A boat's fin must stay where a hand sets it and still give way to a stone. Its pivot is a clamped stack that runs under water with sand about. One of these washers sits on each side of the blade.

- Blade: aluminium, 4 mm thick, with a reamed 12 mm hole. It must turn freely about the hole without touching the bolt.
- Bolt: M8, through the whole stack.
- Outer neighbours: flat aluminium faces that reach 20 mm from the axis on their shortest side.
- Clamping force 350 N from springs. The whole force must pass through the blade's faces.
- The blade should slip at about 2 N m.
- No grease and no corrosion.
- Yearly need: 1,200.

Acetal slides on anodised aluminium without grease, takes up little water and turns well from bar.

The disc is 40 mm across, as large as its neighbours can back, because torque grows with radius. With a friction coefficient of 0.2 and an effective radius of 14.3 mm, two faces give 350 × 0.2 × 0.0143 × 2 = 2 N m. The pressure is only 0.3 MPa, so a 2 mm disc is ample.

A spigot of 11.9 mm carries the blade's hole with 0.1 mm of play and keeps the blade off the bolt. It is 1.8 mm long. Two of them leave 0.4 mm between their ends inside a 4 mm blade, so they never take the clamping force. A 0.4 mm chamfer leads the spigot in, and the bore of 8.2 mm clears the bolt.

The model, in CadQuery:

```python
"""Friction washer. z = 0 lies on the blade."""

import cadquery as cq

LEAD_IN = 0.4  # chamfer on the spigot's free end
PIVOT_HOLE = 8.2
FRICTION_D, FRICTION_T, SPIGOT = 40, 2, (11.9, 1.8)  # the blade turns on the spigots of both friction washers

result = (
    cq.Workplane("XY")
    .circle(FRICTION_D / 2)
    .extrude(-FRICTION_T)
    .union(cq.Workplane("XY").circle(SPIGOT[0] / 2).extrude(SPIGOT[1]))
    .faces(">Z")
    .edges()
    .chamfer(LEAD_IN)
    .faces(">Z")
    .workplane(origin=(0, 0, 0))
    .hole(PIVOT_HOLE)
)
```
